A robot's hand hangs on the side of its forearm and holds the motors that turn and close the claw. This is its body. Datum: the wrist axis is z, positive toward the forearm; x runs along the hand to the claw.

- The wrist shaft has a 28 mm neck and a 56 mm flange, which lies inside the hand with its face at z = −6.
- Three bulkheads, 61.9 mm wide, stand at x = 54 to 60, 134 to 140 and 162 to 190. The last carries the claw's bearings and closes the front.
- A flat cover closes the hand at z = −82.
- The forearm's flank passes at z = 3. Round the wrist axis a 42 mm boss stands out from it to z = 0.
- A 3 mm guard plate lies on the hand's outer face, toward the forearm. Two countersunk M4 screws hold it, at x = 42 and 152, y = −26.
- Load: 23 kg, 420 mm from the wrist axis, in any direction across the hand.
- Hosed down and knocked about; 40 a year.

The load bends the wrist joint with 23 × 9.81 × 0.42 = 95 N m. I want no seam between that joint and the claw's bulkhead, so the body is one tub milled from 6061, open at the cover and the front.

Its 5 mm floor is clamped to the shaft's flange by six countersunk M5 screws on a 45 mm circle. The worst one sees about 4 × 95 / (6 × 0.045) = 1.4 kN. The floor's outer face lies at z = −1, which leaves 4 mm to the forearm's flank but only 1 mm to its boss, so the screws' heads must not stand proud. The guard, screwed into the floor, takes 3 of the 4 mm and also passes the flank with 1 mm.

The side walls are 7 mm thick and stand 62 mm apart, so the bulkheads slide in with 0.1 mm of play. That thickness sinks the heads of their M3 and M5 screws and leaves 2 mm beside the cover's M3 threads. The tub is 76 mm deep, and its R11 inner corners take a stout 18 mm cutter. Tumbling breaks the edges before anodising.

The part in CadQuery (millimetres):

```python
"""Hand housing."""

import cadquery as cq

BOTH = (-1, 1)
SEAM = 0.05

PITCH = {3: 0.5}
CLEARANCE = {3: 3.4, 4: 4.5, 5: 5.5, 6: 6.6, 8: 9, 12: 13.5}
SUNK_HEAD = 2.24  # x d

FOREARM_DROP = 26.8
HAND_DROP = 34
HAND_RIGHT, HAND_FLOOR, HAND_LEFT, HAND_COVER_T, HAND_HALF, HAND_WALL, HAND_FRONT = -1, -6, -82, 4, 38, 7, 190
HAND_IN = HAND_HALF - HAND_WALL
HAND = [(-40, -20), (-22, -HAND_HALF), (HAND_FRONT, -HAND_HALF), (HAND_FRONT, HAND_HALF), (-22, HAND_HALF), (-40, 20)]
HAND_ROOM = [(-33, -17), (-19, -HAND_IN), (HAND_FRONT, -HAND_IN), (HAND_FRONT, HAND_IN), (-19, HAND_IN), (-33, 17)]
HAND_COVER_SCREWS = [(x, side * (HAND_IN + HAND_WALL / 2)) for x in (-12, 45, 115, 182) for side in BOTH]
GUARD_SCREWS = [(42, -26), (152, -26)]
CLAW_Z = -33
MOTOR_PLATE_T = 6
ROLL_PLATE_Z = 134
GRIP_PLATE_Z = 54

# screw size, x, distances below the claw's axis
HAND_NOSE_SCREWS = (5, 174, (-17, 33))
ROLL_PLATE_SCREWS = (3, ROLL_PLATE_Z + MOTOR_PLATE_T / 2, (24, 41))
GRIP_PLATE_SCREWS = (3, GRIP_PLATE_Z + MOTOR_PLATE_T / 2, (-20, -4, 12))


def outline(points, r, z0, z1):
    """A prism on the polygon, its corners behind the front rounded."""
    return (
        cq.Workplane("XY", origin=(0, 0, z0))
        .polyline(points)
        .close()
        .extrude(z1 - z0)
        .edges("|Z and (not >X)")
        .fillet(r)
    )


hand = outline(HAND, 18, HAND_LEFT, HAND_RIGHT).faces(">Z").edges().chamfer(2)
hand = hand.cut(outline(HAND_ROOM, 11, HAND_LEFT, HAND_FLOOR))

# wrist shaft and guard
right = cq.Workplane("XY", origin=(0, 0, HAND_RIGHT))
floor_t = HAND_RIGHT - HAND_FLOOR
hand = hand.copyWorkplane(right).pushPoints([(0, 0)]).hole(28, floor_t)
hand = (
    hand.copyWorkplane(right)
    .polarArray(45 / 2, 90 + HAND_DROP - FOREARM_DROP, 360, 6)
    .cskHole(CLEARANCE[5], SUNK_HEAD * 5, 90, floor_t)
)
hand = hand.copyWorkplane(right).pushPoints(GUARD_SCREWS).hole(4, floor_t)

# countersunk holes through both side walls
for side in BOTH:
    wall = cq.Workplane(cq.Plane((0, side * HAND_HALF, 0), (1, 0, 0), (0, side, 0)))
    for d, x, across in (HAND_NOSE_SCREWS, ROLL_PLATE_SCREWS, GRIP_PLATE_SCREWS):
        hand = (
            hand.copyWorkplane(wall)
            .pushPoints([(x, -side * (CLAW_Z - drop)) for drop in across])
            .cskHole(CLEARANCE[d], SUNK_HEAD * d, 90, HAND_WALL + SEAM)
        )

# tapped holes for the cover, which run four pitches past the screws' tips
left = cq.Workplane(cq.Plane((0, 0, HAND_LEFT), (1, 0, 0), (0, 0, -1)))
hand = hand.copyWorkplane(left).pushPoints(HAND_COVER_SCREWS).hole(3, 10 + 4 * PITCH[3] - HAND_COVER_T)

result = hand
```
